In a servo's third reduction, 4.3 to 1, a flat wheel takes 67 N on its teeth at stall and passes 0.40 N m to the pinion it sits on. Its driver has ten teeth of module 0.3, 20 degree pressure angle and shift +0.4, 7.95 mm away. Measured from the shoulder the wheel rests on, the driver's teeth span -0.1 to 1.8 mm, the motor housing lies 0.15 mm below, the top cover's ceiling is at 1.65 mm, and a ball bearing overhangs at 1.75 mm. The pinion's stub is 3.53 mm across and 1.55 mm long, and the output shaft, of 3.3 mm radius, stands 10.2 mm away. The wheel runs in grease, and 5,000 are required each year.

Ten teeth times 4.3 makes 43. A shift of -0.4 cancels the driver's, so the pair fits 7.95 mm, and it keeps the wheel to 13.26 mm across. That passes the output shaft with 0.27 mm to spare; with no shift the wheel would be 0.24 mm larger and leave only 0.15 mm.

The height is just as tight. A width of 1.5 mm uses the stub, lies wholly within the driver's teeth and stays 0.15 mm below the cover's ceiling and 0.25 mm below the bearing.

At 67 N this narrow face sees about 2,000 MPa on its flanks, so the steel is 16MnCr5, hobbed and then case-hardened to 60 HRC. The bore is ground afterwards to 3.5 mm, which removes distortion and sets the 0.03 mm press on the stub. Both its ends have a 0.1 mm lead-in, so the wheel can be pressed on either way up.

CAD program (CadQuery, mm):

```python
"""Wheel 3."""

from math import acos, cos, degrees, pi, radians, sin, tan
import cadquery as cq


class Teeth:
    def __init__(
        self,
        module,
        count,
        shift,
        topping=0,  # the tips are turned back so far, which leaves them a land
        backlash=0.015,
    ):
        self.module = module
        self.count = count
        self.shift = shift
        self.topping = topping
        self.backlash = backlash

    @property
    def tip_d(self):
        return self.module * (self.count + 2 + 2 * self.shift) - 2 * self.topping

    @property
    def root_d(self):
        return self.module * (self.count - 2.5 + 2 * self.shift)


PRESSURE_ANGLE = 20
WHEEL_3 = Teeth(0.3, 43, -0.4)


def polar(length, angle):
    return (length * cos(radians(angle)), length * sin(radians(angle)))


BORE_EDGE = 0.1  # lead-in of small bores
LONG_BORE = 3.5
WHEEL_3_T = 1.5


def gear_outline(teeth):
    """Involute teeth with round roots; one tooth points along +X."""
    angle = radians(PRESSURE_ANGLE)
    base, tip, root = teeth.module * teeth.count / 2 * cos(angle), teeth.tip_d / 2, teeth.root_d / 2
    thickness = teeth.module * (pi / 2 + 2 * teeth.shift * tan(angle)) - teeth.backlash
    involute = lambda a: tan(a) - a
    half = lambda r: degrees(thickness / (teeth.module * teeth.count) + involute(angle) - involute(acos(min(base / r, 1))))
    foot, pitch = root + 0.25 * teeth.module, 360 / teeth.count
    radii = [foot + (tip - foot) * k / 5 for k in range(6)]
    valley = max(root, foot - foot * radians(pitch / 2 - half(foot)) * 0.7)

    outline = cq.Workplane("XY").moveTo(*polar(foot, -half(foot)))
    for turn in (k * pitch for k in range(teeth.count)):
        rise = [polar(r, turn - half(r)) for r in radii]
        fall = [polar(r, turn + half(r)) for r in reversed(radii)]
        outline = (
            outline.spline(rise[1:], includeCurrent=True)
            .threePointArc(polar(tip, turn), fall[0])
            .spline(fall[1:], includeCurrent=True)
            .threePointArc(polar(valley, turn + pitch / 2), polar(foot, turn + pitch - half(foot)))
        )
    return outline.close()


teeth = WHEEL_3
width = WHEEL_3_T
bore = LONG_BORE

result = (
    gear_outline(teeth)
    .extrude(width)
    .cut(cq.Workplane("XY").circle(bore / 2).extrude(width))
    .edges("%CIRCLE")
    .filter(lambda e: abs(2 * e.radius() - bore) < 0.001)
    .chamfer(BORE_EDGE)
)
```
